- Central body of a four-rotor spray drone. Datum: its centre, on the arms' axis; x across, y fore and aft, z up.
- Four level aluminium tubes, 40 ±0.15 mm, enter at 45° to x. Each is pushed up with 150 N, 710 mm out. Their cables end in the middle. A rubber collar on each tube, 53 across, lies against the socket's mouth, 162.5 from the centre.
- Four leg flanges, 39 x 45, seat at z = -30, centred on (±111.5, ±66). Each has four M4 screws at ±14, ±17 and a locating rim 26 x 32, 1.6 high, centred on (±111, ±66). A landing puts 34 N m on each.
- Power board: underside z = -28, M3 screws at (±44, ±34).
- Four damper balls, for 7 mm holes in 3 mm walls, at (±22, ±54), z = 8.
- Cover: M3 screws at (±50, ±144) and (±127, -54), z = 28, and (±131, 80), z = 35. Its edge is level at z = 27 as far as y = ±135, then falls to z = -1 at y = ±166; a gasket, 1.6 thick when squeezed, lies between it and the hub.
- Grommets for 12 mm holes in 1.5 mm wall at (±64, ±12).
- Water runs in along the arms.
- 5,000 a year.

So many seats in fixed places, 5,000 times a year, call for one moulding. PA6-GF30 is stiff and tough enough.

Each tube brings 150 N x 0.55 m = 82 N m to its socket's mouth. I make the sockets 78 mm deep, so the couple inside is about 1.6 kN. Slides core them. The tube bears on four straight lands, 8 wide, on a 40.25 circle, and the wall between has draft so that the core draws. Two upright M4 bolts will hold each tube. Their bosses end 55.4 apart, and the 6.2 holes take 55 mm spacers, which limit the squeeze to 0.4. Five curved gussets, 5 thick, support each socket from below.

The deck stands on a grid of 2.2 mm ribs. One cell of it at each leg takes the flange's rim, so the screws don't have to locate the leg. The screws of legs, board and cover get holes for melted-in brass inserts. Four 6 mm holes in the floor, one below each cable way, drain the water.

CAD program (FreeCAD, mm):

```python
"""Hub."""

import math
import FreeCAD as App
import Part
from FreeCAD import Vector

WALL = 3
DRAFT = 1
RIB_DRAFT = 0.5
INSERT_L = {3: 6, 4: 6}  # heat-set inserts, 1 mm over the thread
INSERT_AIR = 2  # hole left under an insert
LEAD_IN = 0.6  # of the tube seats, which are all moulded to size
ARM_Z = 530
ARM_ANGLES = (-45, 45, 135, 225)
ARM_D = 40  # of the arms' tubes
ARM_SEAT = ARM_D + 0.25  # takes drawn tube of 40 +-0.15 with its coat
SEAT_LANDS, SEAT_LAND_W, SEAT_DRAFT = 4, 8, 0.6
ROOT_R = 84  # from the centre to the inner tube's end
ROOT_BOLTS, ROOT_HEAD = (100, 138), 25.4  # cross bolts with lock nuts, and the seat under their heads
SPACER_HOLE = 6.2
COLLAR_D = 53
SOCKET_D = 47
CABLE_BORE = 29
HUB_FACE, HUB_NOSE, HUB_SIDE, HUB_WAIST, HUB_CORNER = 161, 168, 143, 127, 7
HUB_BOTTOM, HUB_PAD, HUB_KEEL, HUB_TAPER = -38, -30, 100, 2.5
HUB_MOUTH = HUB_FACE + 1.5  # a flat seat for each root collar
GUSSETS, GUSSET_T, GUSSET_PITCH, GUSSET_FOOT = 5, 5, 9.6, 3
NICHE_HALF, NICHE_R, NICHE_TOP = 26.5, 152, -2  # under each socket the wall is set back, behind the gussets
RIM, RIM_CORNER = ((135, 27), (166, -1)), 10  # y and z of the seam, where it falls toward each nose
TROUGH_Y = 137  # from here out the deck drops to the bottom, so that the wall can follow cheeks and flutes
WELL = 80  # from the centre to each of its eight sides
WEEP_D, WEEP_SPOT = 6, (50, 50)  # drains in its floor, one under each arm's cable way
RIBS_X, RIBS_Y, RIB_T = (0, 32, 64, 97, 125), (0, 26, 49, 83, 112), 2.2
FLUTE_PITCH, FLUTES, FLUTE_W, FLUTE_TOP, FLUTE_DEEP = 10, 6, 5, -12, 3
CHEEK_DEEP, CHEEK_FLANK = 3.5, 40  # sunk round each corner of the noses
CHEEK_NOSE = ((30.5, -48), (37.5, -19.5), (68, -0.5), (68, -48))  # x and z on the nose
CHEEK_SIDE = ((42, -48), (42, -1.5), (85, -6), (85, -48))  # across the arm and z, on the arm's face
GASKET_T = 1.6
NOSE_SCREW, NEAR_WING_SCREW, FAR_WING_SCREW = (50, 144), (127, -54), (131, 80)
CANOPY_SEAT, FAR_WING_SEAT = 28, 35
BOARD_Z = -28
BOARD_HOLES = (44, 34)
GROMMETS, BLIND_GROMMETS = ((-64, 12), (-64, -12)), ((64, 12), (64, -12))  # for the battery leads, and shut until pump and sensors are wired
GROMMET_HOLE = 12
GROMMET_D = 15
GROMMET_PANEL = 1.5
TRAY_T = 3
TRAY_HOLES = (22, 54)
TRAY_POST, POST_D, POST_WALL = 8, 18.5, 2.5  # hollow posts on the well's floor
DAMPER_HOLE = 7
LEG_Y = 66
SPLAY = 20
TRACK = 576
FOOT_D = 30
SKID_Z = FOOT_D / 2
LEG_SPAN = (ARM_Z + HUB_PAD - SKID_Z) / math.cos(math.radians(SPLAY))
LEG_X = TRACK / 2 - LEG_SPAN * math.sin(math.radians(SPLAY))
MOUNT_HOLES = (14, 17)
ALONG_X = App.Placement(Vector(), App.Rotation(Vector(1, 1, 1), 120))  # x to y, y to z and z to x
UPRIGHT = App.Placement(Vector(), App.Rotation(Vector(1, 0, 0), 90))  # y to z
DOWN = (0, 0, -1)
FAR = 600


def tan(degrees):
    return math.tan(math.radians(degrees))


def spin(angle):
    """A turn about z."""
    return App.Placement(Vector(), App.Rotation(Vector(0, 0, 1), angle))


def moved(shape, placement):
    return shape.transformed(placement.toMatrix())


def rod(a, b, d, d_end=None):
    """A cylinder or cone from point a to point b."""
    a, b = Vector(*a), Vector(*b)
    way = b - a
    if d_end in (None, d):
        return Part.makeCylinder(d / 2, way.Length, a, way)
    return Part.makeCone(d / 2, d_end / 2, way.Length, a, way)


def pin(a, b, d, draft=RIB_DRAFT):
    """A boss or core pin, d across at a, that tapers toward b."""
    return rod(a, b, d, d - 2 * tan(draft) * (Vector(*b) - Vector(*a)).Length)


def block(x0, x1, y0, y1, z0, z1):
    return Part.makeBox(x1 - x0, y1 - y0, z1 - z0, Vector(x0, y0, z0))


def outline(points, radius=0.0):
    """Anticlockwise corners, each with its radius."""
    points = list(points)
    turning = sum(a[0] * b[1] - b[0] * a[1] for a, b in zip(points, points[1:] + points[:1]))
    return [(Vector(x, y, 0), radius) for x, y in (points if turning > 0 else points[::-1])]


def oblong(x0, x1, y0, y1, radius=0.0):
    return outline(((x0, y0), (x1, y0), (x1, y1), (x0, y1)), radius)


def bends(face):
    """Each corner of an outline with its radius and the directions into and out of it."""
    points = [point for point, radius in face]
    ways = [(b - a).normalize() for a, b in zip(points, points[1:] + points[:1])]
    return [(point, radius, ways[k - 1], ways[k]) for k, (point, radius) in enumerate(face)]


def shrunk(face, by):
    """The outline with all sides moved inward, and its round corners about the same centres."""
    smaller = []
    for point, radius, u, v in bends(face):
        turn = u.cross(v).z
        if radius:
            radius -= math.copysign(1, turn) * by
        smaller.append((point + (v - u) * (by / turn), radius))
    return smaller


def ring(face, z):
    """The outline as a wire at height z."""
    stops = []
    for point, radius, u, v in bends(face):
        point = point + Vector(0, 0, z)
        if radius:
            length = radius * (v - u).Length / (v + u).Length
            middle = point + (v - u).normalize() * (radius * (2 / (v + u).Length - 1))
            stops.append((point - u * length, middle, point + v * length))
        else:
            stops.append((point, None, point))
    edges = []
    for (start, middle, end), following in zip(stops, stops[1:] + stops[:1]):
        if middle is not None:
            edges.append(Part.Arc(start, middle, end).toShape())
        edges.append(Part.LineSegment(end, following[0]).toShape())
    return Part.Wire(edges)


def prism(face, start, end, draft=0.0, placement=None):
    """The outline, laid on the level start and drawn to the level end; with draft it narrows on the way."""
    if draft:
        solid = Part.makeLoft([ring(face, start), ring(shrunk(face, abs(end - start) * tan(draft)), end)], True, True)
    else:
        solid = Part.Face(ring(face, start)).extrude(Vector(0, 0, end - start))
    return moved(solid, placement) if placement else solid


def mirrored(half):
    """An outline from its right half."""
    return [*half, *((-x, y) for x, y in reversed(half) if x)]


def corners(x, y):
    return [(x, y), (-x, y), (-x, -y), (x, -y)]


def tube_seat(d, mouth, end):
    """A seat for a tube along z: a lead-in, then straight."""
    step = mouth + math.copysign(LEAD_IN, end - mouth)
    lead_in = rod((0, 0, mouth), (0, 0, step), d + 2 * LEAD_IN, d)
    return moved(lead_in.fuse(rod((0, 0, step), (0, 0, end), d)), spin(37))


def arm_seat(mouth, end):
    """A deep seat along z: the tube bears on straight lands, and the wall between them has draft."""
    wide = ARM_SEAT + 0.3 + 2 * abs(end - mouth) * tan(SEAT_DRAFT)
    half = ARM_SEAT / 2 * math.sin(math.pi / SEAT_LANDS - SEAT_LAND_W / ARM_SEAT)
    relief = prism(oblong(ARM_D / 4, ARM_D, -half, half), mouth, end, SEAT_DRAFT).common(moved(pin((0, 0, mouth), (0, 0, end), wide, SEAT_DRAFT), spin(180)))
    return tube_seat(ARM_SEAT, mouth, end).fuse([moved(relief, spin((k + 0.5) * 360 / SEAT_LANDS)) for k in range(SEAT_LANDS)])


def insert_hole(at, way, size):
    return rod(at, Vector(*at) + Vector(*way) * (INSERT_L[size] + INSERT_AIR), size + 1)


ARMS = [spin(angle) for angle in ARM_ANGLES]
CANOPY_SPOTS = [*((x, y, CANOPY_SEAT) for x, y in corners(*NOSE_SCREW)), *((side * x, y, seat) for (x, y), seat in ((NEAR_WING_SCREW, CANOPY_SEAT), (FAR_WING_SCREW, FAR_WING_SEAT)) for side in (1, -1))]
MOUNT_SPOTS = [(x + dx, y + dy) for x, y in corners(LEG_X, LEG_Y) for dx, dy in corners(*MOUNT_HOLES)]


def hub_plan(inset=0.0):
    """Eight sides and a waist."""
    across, nose = (HUB_FACE - inset) * math.sqrt(2), HUB_NOSE - inset
    side, waist = HUB_SIDE - inset, HUB_WAIST - inset
    half = ((across - nose, -nose), (side, side - across), (waist, 0), (side, across - side), (across - nose, nose))
    return outline(mirrored(half), max(HUB_CORNER - inset, 2))


def below_seam(lift=0.0):
    """All that lies under the seam, level over the middle and lower at both noses."""
    (y0, z0), (y1, z1) = RIM
    half = ((y0, z0 + lift), (y1, z1 + lift), (FAR, z1 + lift), (FAR, -FAR))
    face = [(point, RIM_CORNER if point.y > z0 + lift - 0.1 else 0) for point, radius in outline(mirrored(half))]
    return prism(face, -FAR, FAR, placement=ALONG_X)


def hub_skin(inset=0.0):
    """Widest at the deck, and tapered under it."""
    return prism(hub_plan(inset), 0, 40, DRAFT).fuse(prism(hub_plan(inset), 0, HUB_BOTTOM, HUB_TAPER))


def hub_face(reach, turn=0):
    """The tapered wall of the near nose, or of the arm beside it: x across, y up and z out."""
    return spin(turn) * App.Placement(Vector(0, -reach, 0), App.Rotation(Vector(1, 0, 0), 90 + HUB_TAPER))


def sunk(points, face, deep, wall=0.0):
    """A panel with bevelled sides in a face of the hub, or with a wall what stands behind it."""
    floor = shrunk(outline(points), deep * tan(CHEEK_FLANK) - wall * tan(45 - CHEEK_FLANK / 2))
    return prism(floor, -deep - wall, 1, -CHEEK_FLANK, face)


def nose_panels(wall=0.0):
    """The fluted panel and both cheeks of each nose."""
    half = ((FLUTES - 1) * FLUTE_PITCH + FLUTE_W) / 2 + FLUTE_DEEP * tan(CHEEK_FLANK)
    nose = hub_face(HUB_NOSE)
    panels = [sunk(mirrored(((half, -48), (half, FLUTE_TOP))), nose, FLUTE_DEEP, wall)]
    for side in (1, -1):
        panels += [sunk([(side * x, z) for x, z in CHEEK_NOSE], nose, CHEEK_DEEP, wall), sunk([(-side * t, z) for t, z in CHEEK_SIDE], hub_face(HUB_FACE, side * 45), CHEEK_DEEP, wall)]
    return [moved(panel, spin(turn)) for panel in panels for turn in (0, 180)]


def flute_lands():
    """The ribs between the flutes."""
    land = prism(oblong(-FLUTE_W / 2 - 0.4, FLUTE_W / 2 + 0.4, HUB_BOTTOM - 5, FLUTE_TOP), -FLUTE_DEEP - 0.5, -0.8, 15)
    return [moved(land, spin(turn) * hub_face(HUB_NOSE) * App.Placement(Vector((k - FLUTES / 2) * FLUTE_PITCH, 0, 0), App.Rotation())) for k in range(1, FLUTES) for turn in (0, 180)]


def troughs(wall=0.0):
    """Both noses are open from above"""
    return [prism(oblong(-FAR, FAR, *sorted((side * (TROUGH_Y - wall), side * FAR))), 0, HUB_BOTTOM + WALL - 2 * wall, RIB_DRAFT) for side in (1, -1)]


def niche(wall=0.0):
    """Under an arm's socket, along x."""
    return prism(oblong(NICHE_R - wall, FAR, -NICHE_HALF - wall, NICHE_HALF + wall), NICHE_TOP + wall, HUB_BOTTOM - 2, DRAFT if wall else -RIB_DRAFT)


def well(grow=0.0):
    reach = (WELL + grow - 1) / math.cos(math.pi / 8)
    return outline([(reach * math.cos((k + 0.5) * math.pi / 4), reach * math.sin((k + 0.5) * math.pi / 4)) for k in range(8)], 8 + grow)


def root_core():
    """Arm socket and cable way, along x."""
    return moved(arm_seat(HUB_MOUTH, ROOT_R).fuse(pin((0, 0, ROOT_R + 1), (0, 0, WELL - 5), CABLE_BORE + 3)), ALONG_X)


def socket_gusset(y):
    """A thick rib that curves out from the hub's bottom edge to the rim of an arm's collar, along x."""
    foot, reach = NICHE_R + GUSSET_FOOT, HUB_MOUTH - 0.3 - NICHE_R - GUSSET_FOOT
    rise = -HUB_BOTTOM - math.sqrt((COLLAR_D / 2) ** 2 - y ** 2) + 4
    r = (rise ** 2 + reach ** 2) / (2 * reach)
    web = prism(oblong(NICHE_R - 2, foot + reach, y - GUSSET_T / 2, y + GUSSET_T / 2), NICHE_TOP + 1, HUB_BOTTOM, RIB_DRAFT)
    return web.cut(rod((foot + r, -FAR, HUB_BOTTOM - 2), (foot + r, FAR, HUB_BOTTOM - 2), 2 * r))


def make_hub():
    floor, rim = HUB_BOTTOM + WALL, WALL + 0.8
    # Sunk cheeks and a fluted panel on both noses, and a niche under each arm
    hub = hub_skin()
    lands = flute_lands()
    hub = hub.cut([panel.cut(lands) for panel in nose_panels()])
    hub = hub.cut([moved(niche(), arm) for arm in ARMS])
    # Rim wall over the deck, and round the troughs
    inside = prism(hub_plan(rim), 0, 41, -RIB_DRAFT).fuse(prism(hub_plan(rim), 0, floor, HUB_TAPER))
    over_deck = block(-FAR, FAR, -TROUGH_Y, TROUGH_Y, WALL / 2, FAR).fuse(troughs() + [block(-FAR, FAR, *sorted((side * TROUGH_Y, side * FAR)), 0, FAR) for side in (1, -1)])
    hub = hub.cut(inside.common(over_deck).cut(nose_panels(WALL)))
    # Grid of ribs under the deck
    under = prism(hub_plan(rim + 0.4), 0, HUB_BOTTOM - 1, -RIB_DRAFT).fuse(prism(oblong(-160, 160, -78, 78), 0, HUB_BOTTOM - 1, -DRAFT))
    ribs = [prism(oblong(x - RIB_T / 2, x + RIB_T / 2, -170, 170), 1, HUB_PAD, RIB_DRAFT) for x in {s * x for x in RIBS_X for s in (1, -1)}]
    ribs += [prism(oblong(-170, 170, y - RIB_T / 2, y + RIB_T / 2), 1, HUB_PAD, RIB_DRAFT) for y in {s * y for y in RIBS_Y for s in (1, -1)}]
    hub = hub.cut(under.common(block(-FAR, FAR, -FAR, FAR, -FAR, -WALL / 2)).cut(ribs + troughs(WALL) + [moved(niche(WALL), arm) for arm in ARMS]))
    # Well, arm sockets and bosses
    bosses = [prism(well(WALL + 0.8), 0, HUB_BOTTOM, DRAFT), *(pin((x, y, -1), (x, y, HUB_PAD), 9.6) for x, y in MOUNT_SPOTS)]
    sockets = [moved(rod((WELL - 3, 0, 0), (HUB_MOUTH, 0, 0), SOCKET_D + 0.4), arm) for arm in ARMS]
    for arm in ARMS:
        bosses += [moved(pin((r, 0, math.copysign(15, end)), (r, 0, end), 10.4), arm) for r in ROOT_BOLTS for end in (ROOT_HEAD, HUB_PAD)]
        bosses += [moved(socket_gusset((k - (GUSSETS - 1) / 2) * GUSSET_PITCH), arm) for k in range(GUSSETS)]
    bosses += [pin((x, y, floor - 1 if abs(y) > TROUGH_Y else 0), (x, y, seat), 9.4) for x, y, seat in CANOPY_SPOTS]
    hub = hub.fuse(bosses + sockets)
    posts = [*(pin((x, y, floor - 1), (x, y, BOARD_Z), 8) for x, y in corners(*BOARD_HOLES)), *(pin((x, y, HUB_BOTTOM), (x, y, TRAY_POST), POST_D, DRAFT) for x, y in corners(*TRAY_HOLES))]
    hub = hub.cut(prism(well(), floor, 41, -DRAFT))
    hub = hub.fuse(posts)
    # Seam, and the flanks cut back over the legs
    flank = ((HUB_SIDE + 2, 1), (HUB_SIDE - 10, HUB_PAD), (HUB_KEEL, HUB_PAD), (HUB_KEEL - 1, HUB_BOTTOM - 1), (170, HUB_BOTTOM - 1), (170, 1))
    hub = hub.cut(hub_skin(-1).cut([below_seam(-GASKET_T), hub_skin(WALL + 1.2)]))
    over_legs = prism(oblong(-FAR, FAR, -HUB_KEEL, HUB_KEEL), 2, HUB_BOTTOM - 2, -DRAFT)
    hub = hub.cut([prism(outline([(side * x, z) for x, z in flank]), -FAR, FAR, placement=UPRIGHT).common(over_legs) for side in (1, -1)])
    # Holes
    holes = [insert_hole((x, y, HUB_PAD), (0, 0, 1), 4) for x, y in MOUNT_SPOTS]
    holes += [pin((x, y, HUB_PAD + INSERT_L[4]), (x, y, -WALL / 2), 4.8).cut(sockets) for x, y in MOUNT_SPOTS]
    holes += [insert_hole(spot, DOWN, 3) for spot in CANOPY_SPOTS]
    holes += [pin((x, y, seat - INSERT_L[3]), (x, y, WALL / 2), 3.8) for x, y, seat in CANOPY_SPOTS]
    holes += [pin((x, y, HUB_BOTTOM), (x, y, -WALL / 2), 4.5) for x, y in corners(*NOSE_SCREW)]
    holes += [insert_hole((x, y, BOARD_Z), DOWN, 3) for x, y in corners(*BOARD_HOLES)]
    holes += [rod((x, y, HUB_BOTTOM), (x, y, floor), WEEP_D) for x, y in corners(*WEEP_SPOT)]
    for x, y in corners(*TRAY_HOLES):
        holes += [pin((x, y, HUB_BOTTOM), (x, y, TRAY_POST - TRAY_T), POST_D - 2 * POST_WALL, DRAFT), rod((x, y, 0), (x, y, TRAY_POST), DAMPER_HOLE)]
    for x, y in GROMMETS + BLIND_GROMMETS:
        holes += [rod((x, y, HUB_BOTTOM), (x, y, floor), GROMMET_HOLE), pin((x, y, floor + 1), (x, y, HUB_BOTTOM + GROMMET_PANEL), GROMMET_D + 3, 10)]
    core = root_core()
    for arm in ARMS:
        holes += [moved(core, arm)]
        holes += [moved(rod((r, 0, ROOT_HEAD), (r, 0, HUB_PAD), SPACER_HOLE), arm) for r in ROOT_BOLTS]
    return hub.cut(holes).removeSplitter()


result = make_hub()
Part.show(result)
```
